Three of these members tie the side tubes of a work platform together and hold up its deck.
- The side tubes are 50 mm high, with outer corners rounded to 4.5 mm. Their inner faces stand at 202.5 mm each side of the middle.
- A 4 mm aluminium deck lies on the side tubes' top faces and needs support level with them.
- A worker with load, 1,500 N in all, may stand on the middle of one member.
- Ends are welded to the side tubes; nothing else is attached.
- Guide channels lie against the side tubes' bottom faces and reach 5 mm in beneath both ends of one member.
- Greenhouse air, often wet.
- 600 a year.

The member has to be flush with 50 mm side tubes, so I take tube of the same height, 50 x 30, and saw it square to 405 mm. No machining follows.

Standing on the middle gives at most 1,500 x 405 / 4 = 152 N m. With a 2 mm wall the section has 3,900 mm³, so the stress is 39 MPa and S235 is plenty. A thicker wall would only add weight to a platform that is lifted.

The 30 mm width gives the thin deck a broad bearing. The side tubes' rounded corners fall away from the member's top and bottom walls, by 0.8 mm at the inside of the wall and 4.5 mm at its outside. So each end is welded all round, with these gaps filled, and the top and bottom beads are ground flush, for the deck and the guide channels. That closes both ends, so water stays out and powder coating the outside is enough.

CAD program (FreeCAD, mm):

```python
"""Cross tube."""

import FreeCAD as App
import Part
from FreeCAD import Vector

DECK_Y = 232.5
FRAME_H = 50
FRAME_W = 30
CROSS_WALL = 2


def rounded_bar(w, h, r, half):
    """Bar along Y, centred on the origin, with its long edges rounded."""
    bar = Part.makeBox(w, 2 * half, h, Vector(-w / 2, -half, -h / 2))
    long_edges = [e for e in bar.Edges if e.BoundBox.YLength > half]
    return bar.makeFillet(r, long_edges)


def hollow(w, h, wall, half):
    """Rectangular tube to EN 10305-5."""
    outer = rounded_bar(w, h, 1.5 * wall, half)
    inner = rounded_bar(w - 2 * wall, h - 2 * wall, 0.5 * wall, half)
    return outer.cut(inner)


w = FRAME_W
h = FRAME_H
wall = CROSS_WALL
half = DECK_Y - FRAME_W

tube = hollow(w, h, wall, half)

result = tube
Part.show(result)
```
